The upper shell of a toy's hand-held infrared remote carries the keys, the circuit board and the lamp. Datum: the tail end on the middle line, in the joint plane with the lower shell. Positions are (sideways, toward the nose); heights are above the plane.

- Lower shell: 2.2 mm screws come up at (±16, 143), (±17, 78) and (0, 8). Round each, the joint side has a recess Ø4.9, 0.8 deep.
- Circuit board: upper face at height 1.9, holes for 2.2 mm screws at (±10, 90) and (±7, 142.5).
- Rubber keypad: web up to height 7.1; nine keys up to 11.8. A round one, Ø15, sits at (0, 114), with eight more round it within 28 mm sideways and 25 mm lengthways. The keys must not jam.
- Infrared lamp Ø5 on the middle line, its axis in the joint plane, pointing out of the nose; its flange, 1 thick, starts at 149. The lower shell takes its lower half.
- Two black inlays with 2.34 mm pegs at (±5, 75) and (±10, 54).

It will be dropped. No screws may show on top. 100,000 a year.

Keypad and board are both held by this shell, so the keys line up with their switches whatever the lower shell does. ABS stands the drops. It is injection moulded with 1.8 mm walls, and the cavity forms the key holes.

The main face lies 9 mm above the joint. Its inner side is then at 7.2, just over the keypad's web, which it holds down on the board. Each key has 0.25 mm of room all round, and the keys stand 2.8 mm proud of the face.

Four posts end at height 1.9 and carry the board. Five screw bosses stand 0.8 mm past the joint and centre the lower shell. All screws come from below.

In the nose two ribs, 1.2 mm apart, trap the lamp's flange, and a 5.1 mm bore points the lamp forward. This shell has the upper half of ribs and bore; the lower shell has the other and closes them.

The inlays lie in recesses 0.45 mm deep. Collars behind the wall lengthen their peg holes, so the cement has something to hold. Raised rails along the sides give a grip. Left solid, all but the foremost pair would be up to 3.7 mm from their tops to the shell's hollow, and the tail's raised shield 4.1 mm where it runs on over the grip. At twice the wall these places would sink, and take some four times as long to cool. So rails and shield are cored from inside, to leave 1.8 mm. Where a rail ends or is too narrow for a core, short knots of some 3 mm stay: look there for sinks in the first shots. The shield's narrow stem, over the tail, is 2.5 mm; its slit leaves no room for a core.

CAD program (CadQuery, mm):

```python
"""Remote top."""

import math
from functools import cache
from itertools import combinations
import cadquery as cq

WALL = 1.8
RIB = 1.3
DRAFT, CORE_DRAFT = 1.2, 0.6
GROOVE = 0.45
GROOVE_WIDTH = 0.7
BLEND = 1
PAST, ABOVE = 0.3, 60  # how far a hollow reaches under the parting, and a cutter over it
PLAY = 0.25
PEG = 2.4
PEG_LENGTH = 4
SMALL = (2.2, 6.5, 4.2)
SPIGOT = 0.8
PILOT_DEPTH = 9
BOARD = 1.6
REMOTE_FACE = 9
REMOTE_HEAD = [(6.5, 156, 5), (29.5, 143.5, 4), (38, 103.5, 4), (24, 68, 4), (6.5, 154, 9), (27.5, 141.5, 9), (35, 103.5, 9), (22, 70, 9)]
REMOTE_GRIP = [(24, 82, 4), (30, 44, 4), (20, 8.5, 4), (14, 7.5, 5), (21.5, 82, 9), (26.5, 44, 9), (17.5, 9.5, 9)]
REMOTE_TAIL = [(9.5, 0, 10), (14, 34, 10), (8, 1.5, 10.6), (13, 34, 10.6)]
REMOTE_RAILS = [[(6.7, 156, 9.5), (9.5, 160, 8.5), (29.8, 144, 6), (7.3, 147, 11), (26, 131.5, 11), (27, 141.5, 11), (10, 157.3, 11), (32, 131.5, 7)],
                [(26.2, 133, 10.9), (31.5, 133, 8), (29.6, 106.5, 10.9), (34.5, 104, 10.9), (37, 103.5, 6), (30, 131, 10.9)],
                [(29.5, 107.5, 10.8), (34.4, 104.5, 10.8), (36.6, 103.5, 6), (22.5, 81.5, 10.8), (26, 82, 10.8), (28, 80.5, 6)],
                [(22.6, 83, 10.7), (24.4, 83, 10.7), (21, 47, 10.7), (26.5, 44, 10.3), (29, 44, 6), (24.8, 72, 8)],
                [(21, 48, 10.6), (26.4, 44.5, 10.2), (28.7, 44, 6), (14.5, 8, 10.6), (16.5, 5.5, 9), (20.2, 8.3, 7), (17.5, 9, 10.6)]]
# Blocks that lie inside the rails and add nothing outside: they carry the hollow and the panel lines on where two rails meet, and the hollow where one is narrow
RAIL_JOINTS = [[(29.7, 111, 10.7), (33.2, 111, 10.7), (35.2, 111, 6.8), (34.3, 104.6, 10.7), (36.5, 104, 6.2), (32.5, 100, 10.7), (34.9, 100, 6.2), (29.7, 100, 10.7)],
               [(21.6, 51.5, 10.2), (26, 51.5, 10.2), (27.7, 51.5, 7), (26.3, 45, 10.2), (28.5, 45, 6.3), (25.3, 41, 10.2), (27.4, 41, 6.3), (20.6, 41, 10.2)],
               [(20, 62, 7), (23.5, 62, 10.5), (25.3, 62, 10.5), (26.6, 62, 8.4), (20.8, 80, 7), (24.4, 80, 10.4)]]
REMOTE_SHIELD = [(0, 36.5), (12.5, 42.5), (14.5, 40.5), (13.2, 30), (4.5, 22.5), (2, 1.5), (0, 1.5)]
REMOTE_SLIT = [(2.5, 24), (1.4, 12)]
SHIELD_WINGS = [*REMOTE_SHIELD[:4], (6.5, 24.2)]  # the part of the shield that is cored, clear of the slit
REMOTE_LINES = [[(10.5, 154), (11, 148), (24.5, 137), (23.5, 143), (11.5, 153.3)], [(22, 85.5), (10.5, 85.5), (9, 83), (0, 83)], [(10.8, 85.6), (9.6, 86.8), (0, 86.8)],
                [(30.4, 131.5), (29, 129), (32.3, 104), (25, 84.5), (23.6, 85.5)], [(24.6, 62), (24.2, 46), (25.8, 42), (20.4, 19.5), (18.4, 17), (16.6, 9.5)]]
REMOTE_SLOT, REMOTE_SLOT_WIDTH = [(22.2, 39.5), (18.9, 23)], 1.6
INLAYS = [[(6.5, 80.5), (12.5, 72.5), (0, 60)], [(0, 54.5), (17, 65), (15, 50), (0, 42.5)]]
INLAY_PEGS = [[(-5, 75), (5, 75)], [(-10, 54), (10, 54)]]
KEYS_Z = 114
CENTRE_KEY = 15
KEY_CORNER = 2
ARROW_KEY = [(0, 24), (-10.6, 14.6), (-7.8, 11.8), (0, 14), (7.8, 11.8), (10.6, 14.6)]  # from the middle key
SIDE_KEY = [(20.5, 0), (11.8, 10.8), (8.6, 8.2), (10.4, 0), (8.6, -8.2), (11.8, -10.8)]
UPPER_KEY = [(14.6, 24.5), (9.8, 18.5), (17, 12), (20.3, 3.5), (24.6, 4.8), (24.8, 15.8)]
LOWER_KEY = [(23.2, -1.6), (27.8, -4.6), (23.3, -20.8), (18.5, -23.2), (10.6, -17.6), (18, -10.5)]
REMOTE_SCREWS = [(-16, 143), (16, 143), (-17, 78), (17, 78), (0, 8)]
REMOTE_BOARD_Z = 0.3
REMOTE_HOLES = [(-10, -24), (10, -24), (-7, 28.5), (7, 28.5)]
NOSE_LAMP_Z = 149


def pair(points):
    """The points and their mirror images across the middle."""
    return [*points, *((-p[0], *p[1:]) for p in reversed(points) if p[0])]


def other(points):
    return [(-p[0], *p[1:]) for p in points]


def oblong(x0, x1, y0, y1):
    return [(x0, y0), (x1, y0), (x1, y1), (x0, y1)]


def one(shapes):
    """Several solids as one body."""
    first, *rest = [solid for shape in shapes for solid in shape.Solids()]
    return first.fuse(*rest).clean() if rest else first


def polygon_face(rim):
    return cq.Face.makeFromWires(cq.Wire.makePolygon([cq.Vector(p) for p in rim], close=True))


def polyhedron(rims):
    """A solid from the outlines of its flat faces."""
    return cq.Solid.makeSolid(cq.Shell.makeShell([polygon_face(rim) for rim in rims]))


def dot(a, b):
    return a[0] * b[0] + a[1] * b[1] + a[2] * b[2]


@cache
def hull_planes(points):
    """Normal and distance of each facet round these corners; upright facets lean in by the draft."""
    corners, planes, lean = sorted({*points, *((x, y, 0) for x, y, _ in points)}), {}, math.radians(DRAFT)
    for a, b, c in combinations(corners, 3):
        u, v = [q - p for p, q in zip(a, b)], [q - p for p, q in zip(a, c)]
        n = (u[1] * v[2] - u[2] * v[1], u[2] * v[0] - u[0] * v[2], u[0] * v[1] - u[1] * v[0])
        size = math.hypot(*n)
        for normal in ([way * k / size for k in n] for way in (1, -1) if size > 1e-9):
            far = dot(normal, a)
            if normal[2] > -0.5 and all(dot(normal, p) < far + 1e-7 for p in corners):
                if normal[2] < math.sin(lean):
                    k = math.cos(lean) / math.hypot(*normal[:2])
                    normal, far = (normal[0] * k, normal[1] * k, math.sin(lean)), far * k
                planes[tuple(round(k, 5) for k in normal)] = (tuple(normal), far)
    return list(planes.values())


def facets(points, inset=0.0):
    """A faceted block that stands on the parting plane; with an inset, the hollow inside it."""
    planes = [(n, far - inset) for n, far in hull_planes(tuple(points))] + [((0, 0, -1), PAST * (inset > 0))]
    rims = []
    for normal, far in planes:
        sheet = cq.Plane(origin=cq.Vector(normal) * far, normal=normal)
        rim = [sheet.toWorldCoords((u * 900, v * 900)).toTuple() for u, v in oblong(-1, 1, -1, 1)]
        for n, limit in (p for p in planes if p[0] != normal):
            kept = []
            for a, b in zip(rim, rim[1:] + rim[:1]):
                over_a, over_b = dot(n, a) - limit, dot(n, b) - limit
                kept += [a] * (over_a <= 0)
                if over_a * over_b < 0:
                    kept.append(tuple(p + (q - p) * over_a / (over_a - over_b) for p, q in zip(a, b)))
            rim = kept
        rim = [a for a, b in zip(rim, rim[1:] + rim[:1]) if math.dist(a, b) > 1e-6]
        if len(rim) > 2:
            rims.append(rim)
    return polyhedron(rims)


def blended(points, inset=0.0):
    """A faceted block whose outer edges are rounded off."""
    if inset:
        return facets(points, inset)
    rounded = max(facets(points, BLEND).shell([], BLEND).Shells(), key=lambda shell: shell.Area())
    return cq.Solid.makeSolid(rounded).intersect(slab())


def grown(outline, by):
    """An outline moved outward, with mitred corners."""
    way = math.copysign(1, sum(a[0] * b[1] - a[1] * b[0] for a, b in zip(outline, outline[1:] + outline[:1])))
    out = []
    for a, b, c in zip(outline[-1:] + outline[:-1], outline, outline[1:] + outline[:1]):
        u, v = (cq.Vector(b) - cq.Vector(a)).normalized(), (cq.Vector(c) - cq.Vector(b)).normalized()
        k = way * by / (1 + u.dot(v))
        out.append((b[0] + k * (u.y + v.y), b[1] - k * (u.x + v.x)))
    return out


def prism(outline, z0=-1, z1=ABOVE, draft=0.0):
    """An outline at z0 carried to z1; a positive draft narrows it on the way."""
    near, far = [(*p, z0) for p in outline], [(*p, z1) for p in grown(outline, -abs(z1 - z0) * math.tan(math.radians(draft)))]
    sides = [[near[k - 1], near[k], far[k], far[k - 1]] for k in range(len(near))]
    return polyhedron([near, far, *sides])


def rod(at, d, z0=-1, z1=ABOVE, draft=0.0):
    """A round of diameter d at z0, carried to z1; a positive draft narrows it on the way."""
    base, way, long = cq.Vector(*at, z0), cq.Vector(0, 0, math.copysign(1, z1 - z0)), abs(z1 - z0)
    if draft:
        return cq.Solid.makeCone(d / 2, d / 2 - long * math.tan(math.radians(draft)), long, base, way)
    return cq.Solid.makeCylinder(d / 2, long, base, way)


def line(path, width=GROOVE_WIDTH):
    """The cutter for a panel line."""
    ways = [(cq.Vector(b) - cq.Vector(a)).normalized() for a, b in zip(path, path[1:])]
    sides = [cq.Vector(u.y + v.y, -u.x - v.x, 0) * (width / 2 / (1 + u.dot(v))) for u, v in zip(ways[:1] + ways, ways + ways[-1:])]
    return prism([(p[0] + s.x, p[1] + s.y) for p, s in zip(path, sides)] + [(p[0] - s.x, p[1] - s.y) for p, s in zip(path, sides)][::-1])


def slab():
    """All that lies over the parting plane."""
    return prism(oblong(-200, 200, -200, 400), 0, 2 * ABOVE)


def sunk(skin, *cutters, depth=GROOVE):
    """Grooves and pockets that follow the skin."""
    return one(cutters).cut(skin(depth))


def within(skin, *features, wall=WALL):
    """Bosses and ribs, ended in the middle of the wall."""
    return one(features).cut(slab().cut(skin(wall / 2)))


def rib(outline, start=0.0):
    return prism(outline, start, ABOVE, -CORE_DRAFT)


def tube(at, outer, bore, start):
    """A cored post that hangs from the wall down to start, with a lead-in."""
    mouth = rod(at, bore + 0.6, start, start + 0.3, 45)
    return rod(at, outer, start, ABOVE, -CORE_DRAFT).cut(rod(at, bore, start, start + PILOT_DEPTH * bore, CORE_DRAFT)).cut(mouth)


def boss(at, screw, start=-SPIGOT):
    return tube(at, 2 * screw[0] + 0.3, 0.8 * screw[0], start)


def socket(at):
    """The collar behind a wall that lengthens a peg's hole."""
    return rod(at, 2 * PEG + 0.2, REMOTE_FACE - PEG_LENGTH - 0.5, ABOVE, -CORE_DRAFT)


def peg_hole(at):
    nose = REMOTE_FACE - PEG_LENGTH + 0.3
    return rod(at, PEG, nose, ABOVE, -CORE_DRAFT).fuse(rod(at, PEG, nose, nose - 1.5))


@cache
def remote_skin(inset):
    return one([blended(block, inset) for block in (pair(REMOTE_HEAD), pair(REMOTE_GRIP), pair(REMOTE_TAIL), REMOTE_RAILS[0], other(REMOTE_RAILS[0]))])


def key_prisms(grow, z0, z1):
    """The eight keys round the middle one, and the middle one last."""
    turned_over = [(x, -y) for x, y in ARROW_KEY]
    keys = [ARROW_KEY, turned_over, *(side(key) for key in (SIDE_KEY, UPPER_KEY, LOWER_KEY) for side in (list, other))]
    faces = [polygon_face([(x, KEYS_Z + y, z0) for x, y in grown(key, grow)]) for key in keys]
    rounded = [face.fillet2D(KEY_CORNER + grow, face.Vertices()) for face in faces]
    return [cq.Solid.extrudeLinear(face, cq.Vector(0, 0, z1 - z0)) for face in rounded] + [rod((0, KEYS_Z), CENTRE_KEY + 2 * grow, z0, z1)]


def remote_rails():
    return [facets(side(rail)) for rail in REMOTE_RAILS[1:] for side in (list, other)]


def nose_port():
    """The seat of the 5 mm infrared lamp."""
    return (
        cq.Workplane("XY")
        .polyline([(0, NOSE_LAMP_Z - 1.5), (2, NOSE_LAMP_Z - 1.5), (2, NOSE_LAMP_Z + 0.5), (2.55, NOSE_LAMP_Z + 0.5), (2.55, 158), (0, 158)])
        .close()
        .revolve(360, (0, 0, 0), (0, 1, 0))
    )


def nose_ribs():
    """The lamp's flange lies between them."""
    return [rib(oblong(-4, 4, y, y + RIB - 0.1)) for y in (NOSE_LAMP_Z - RIB, NOSE_LAMP_Z + 1.1)]


def remote_top_holes():
    return [*key_prisms(PLAY, REMOTE_FACE - WALL - 0.2, 15), *(peg_hole(at) for pegs in INLAY_PEGS for at in pegs)]


def outer(inset):
    """The skin together with its rails."""
    return one([remote_skin(inset), *(facets(side(rail), inset) for rail in REMOTE_RAILS[1:] + RAIL_JOINTS for side in (list, other))])


lines = [line(side(path)) for path in REMOTE_LINES for side in (list, other)]
slots = [line(side(REMOTE_SLOT), REMOTE_SLOT_WIDTH) for side in (list, other)]
inlays = [prism(grown(pair(inlay), 0.15), REMOTE_FACE - GROOVE) for inlay in INLAYS]
shield_core = prism(grown(pair(SHIELD_WINGS), -WALL), REMOTE_FACE - WALL - 0.2, REMOTE_TAIL[2][2] + 0.7 - WALL, CORE_DRAFT)
posts = [boss((x, KEYS_Z + y), SMALL, REMOTE_BOARD_Z + BOARD) for x, y in REMOTE_HOLES]
sockets = [socket(at) for pegs in INLAY_PEGS for at in pegs]
screw_bosses = [boss(at, SMALL) for at in REMOTE_SCREWS]

top = (
    cq.Workplane(obj=one([remote_skin(0), *remote_rails()]))
    .union(prism(pair(REMOTE_SHIELD), REMOTE_FACE - 1, REMOTE_TAIL[2][2] + 0.7))
    .cut(prism(pair(REMOTE_SLIT), REMOTE_TAIL[2][2] - 0.1))
    .cut(sunk(outer, *lines, *slots))
    .cut(one(inlays))
    # the hollow reaches up into rails and shield
    .cut(outer(WALL))
    .cut(shield_core)
    .union(within(remote_skin, *posts, *nose_ribs(), *sockets, *screw_bosses))
    .cut(nose_port())
    .cut(one(remote_top_holes()))
)

result = top
```
